This frame carries the drive that raises a robotic mower's cutting deck. Datum: the blade axis at floor level, x rearward. It is screwed down at z 129.5 by four screws on a 65 mm radius, at 45 degrees to x, clamping a bellows' rim, and the deck, 75 mm across, moves through its middle. A 28 mm gearmotor stands at x 71 with its face at z 163 (17 mm pilot, four M3 on 22 mm); on its shaft sits a 12 mm lifting screw whose 14 mm collar takes up to 400 N up or down. Two 10 by 80 mm guide pins stand from z 110 at x 64, y ±26, over 16.9 mm cups on the chassis tub's floor that open at z 112. A carriage 69 mm across slides on the pins and carries the deck; it comes down to z 133.5, and its saddle, 37.4 mm wide inside, passes round the motor's mounting. A sensor board has its two holes at x 65.5 and 87.5, y -50, z 167. Grass pushes the deck back with 100 N. Yearly need: 60,000.

Pins, motor and screw must stay in line under load, so one PA6-GF30 moulding holds all three. Its base is a 3.5 mm ring with an 86 mm opening, which also presses the bellows' rim down evenly. A horseshoe rib 9 mm high stiffens the ring and runs back past both pins.

The push on the deck tries to tilt the pins. Each sits 23 mm deep in a boss that reaches down to z 106, into the cup on the tub's floor, so it is steadied below the ring as well, once it has leaned through the 0.25 mm or so that the cup leaves all round. The holes are moulded small, then drilled and reamed, because moulding alone would not keep the pins parallel. At 10.03 mm they are a slip fit, so the pins are glued in.

A tower 35 mm across surrounds the motor, which is screwed under its top. A lip there traps the screw's collar above the motor's pilot, which takes the lifting load. On a jam downward, 400 N pushes up on 33 mm² of lip, 12 MPa. Two posts carry the sensor board.

CAD program (CadQuery, mm):

```python
"""Lift frame. seat: the holes for the guide pins, which are reamed after moulding. The pins' bosses hang into cups on the tub's floor."""

import math
import cadquery as cq

DRAFT = 1
CLEAR_D = 4.4
SMALL_BOSS_D = 6.2
SMALL_PILOT_D = 2.3
BLADE_AT = (148, 42)
FRAME_Z = 129.5
FRAME_SCREW_R = 65
FRAME_RIB = (57, 38.5, 2.4, 9)  # radius, half width beside the guide pins, wall, height
LIFT_AT = (219, 42)
LIFT_MOTOR_Z = 163
SHELF_Z = 167.5
LIFT_D = 12
LIFT_COLLAR = (14, 165.1, 166.3)
TOWER_D = 35
GUIDES = [(-7, 26)]
GUIDE_Z = 110
GUIDE_FOOT = (16.4, 106)
GUIDE_SEAT = 10.03
HOME_SENSOR = (224.5, -8, 167)
FRAME_EARS = (45, 135, 225, 315)
HALL_HOLES = [(0, 11)]
UP = (0, 0, 1)
DOWN = (0, 0, -1)


def lean(height, draft=DRAFT):
    return abs(height) * math.tan(math.radians(draft))


def polar(r, angle, at=(0, 0)):
    return at[0] + r * math.cos(math.radians(angle)), at[1] + r * math.sin(math.radians(angle))


def pairs(points):
    """Each point on the left and on the right side."""
    return [(p[0], side * p[1]) for p in points for side in (-1, 1)]


def drafted(length, width, at, z0, z1, r=0, draft=DRAFT):
    """A prism that has the full rectangle at z0 and narrows toward z1."""
    inset = lean(z1 - z0, draft)
    start = cq.Sketch().rect(length, width)
    end = cq.Sketch().rect(length - 2 * inset, width - 2 * inset)
    if r:
        start = start.vertices().fillet(r).reset()
        end = end.vertices().fillet(r - inset).reset()
    return (
        cq.Workplane("XY", origin=(*at, z0))
        .placeSketch(start, end.moved(cq.Location(cq.Vector(0, 0, z1 - z0))))
        .loft(ruled=True)
    )


def peg(at, way, length, d, draft):
    """A round from at along way, of diameter d at its start and growing with the draft."""
    return cq.Workplane(obj=cq.Solid.makeCone(d / 2, d / 2 + lean(length, draft), length, cq.Vector(*at), cq.Vector(*way)))


def spun(profile, at=(0, 0, 0)):
    """A profile of (r, z) turned about z."""
    return cq.Workplane("XZ").polyline(profile).close().revolve(360, (0, 0, 0), (0, 1, 0)).translate(at)


def boss(end, way, length, d):
    return peg(end, way, length, d, 0.6)


def pilot(end, way, depth, d):
    return peg(end, way, depth, d + lean(depth, 0.5), -0.5)


def frame_rib(top, inside):
    """A horseshoe that stiffens the frame's ring and runs back past both guide pins, or the room in it."""
    (r, half, wall, high), draft = FRAME_RIB, -DRAFT if inside else DRAFT
    bow = peg((0, 0, top), UP, high, 2 * (r - wall * inside), -draft)
    return bow.union(drafted(60 + inside, 2 * (half - wall * inside), (60, 0), top, top + high, draft=draft))


def lift_tower(inside):
    """The tower that carries the lift motor, or the room in it."""
    top, d = (LIFT_MOTOR_Z, TOWER_D - 5.4) if inside else (SHELF_Z, TOWER_D)
    return peg((x, y, top), DOWN, top - FRAME_Z, d, DRAFT)


seat = GUIDE_SEAT

x, y = LIFT_AT[0] - BLADE_AT[0], LIFT_AT[1] - BLADE_AT[1]
top, (foot_d, foot_z), (collar, _, lip) = FRAME_Z + 3.5, GUIDE_FOOT, LIFT_COLLAR
guides = [(x + u, y + v) for u, v in pairs(GUIDES)]
home_posts = [(HOME_SENSOR[0] - BLADE_AT[0] + v, HOME_SENSOR[1] - BLADE_AT[1], HOME_SENSOR[2]) for _, v in pairs(HALL_HOLES)]
hole = [(0, GUIDE_Z), (4.25, GUIDE_Z), (seat / 2, GUIDE_Z + 0.6), (seat / 2, top), (0, top)]
thrust = [
    (8.6, LIFT_MOTOR_Z),
    (8.6, LIFT_MOTOR_Z + 2.1),
    (collar / 2 + 0.3, LIFT_MOTOR_Z + 2.1),
    (collar / 2 + 0.3, lip + 0.1),
    (LIFT_D / 2 + 0.2, lip + 0.1),
    (LIFT_D / 2 + 0.2, SHELF_Z + 1),
]

frame = (
    spun([(43, FRAME_Z), (57.5, FRAME_Z), (57.4, top), (43.1, top)])
    .union(drafted(49, 95, (x - 2.5, y - 8), FRAME_Z, top, r=5))
    .union(frame_rib(top, False).cut(frame_rib(top, True)))
)
ear = drafted(24, 12, (FRAME_SCREW_R - 6, 0), FRAME_Z, top, r=5)
for a in FRAME_EARS:
    frame = frame.union(ear.rotate((0, 0, 0), (0, 0, 1), a))
frame = frame.union(lift_tower(False)).union(peg((x, y, SHELF_Z), UP, 1, 16, -10))
for u, v in guides:
    frame = frame.union(boss((u, v, foot_z), UP, FRAME_Z - foot_z, foot_d))
for at in home_posts:
    frame = frame.union(boss(at, DOWN, at[2] - top + 1, SMALL_BOSS_D))

frame = frame.cut(lift_tower(True)).cut(spun([(0, LIFT_MOTOR_Z), *thrust, (0, SHELF_Z + 1)], (x, y, 0)))
for a in range(45, 360, 90):
    frame = frame.cut(peg((*polar(11, a, (x, y)), SHELF_Z), DOWN, SHELF_Z - LIFT_MOTOR_Z, 3.4, -0.6))
for a in FRAME_EARS:
    frame = frame.cut(peg((*polar(FRAME_SCREW_R, a), top), DOWN, 3.5, CLEAR_D, -0.6))
for u, v in guides:
    frame = frame.cut(spun(hole, (u, v, 0))).cut(peg((u, v, GUIDE_Z), DOWN, GUIDE_Z - foot_z, 8, -0.6))
for u, v, z in home_posts:
    frame = frame.cut(pilot((u, v, z), DOWN, 10, SMALL_PILOT_D)).cut(peg((u, v, z - 12), DOWN, z - 12 - FRAME_Z, 2.8, 0.6))

result = frame
```
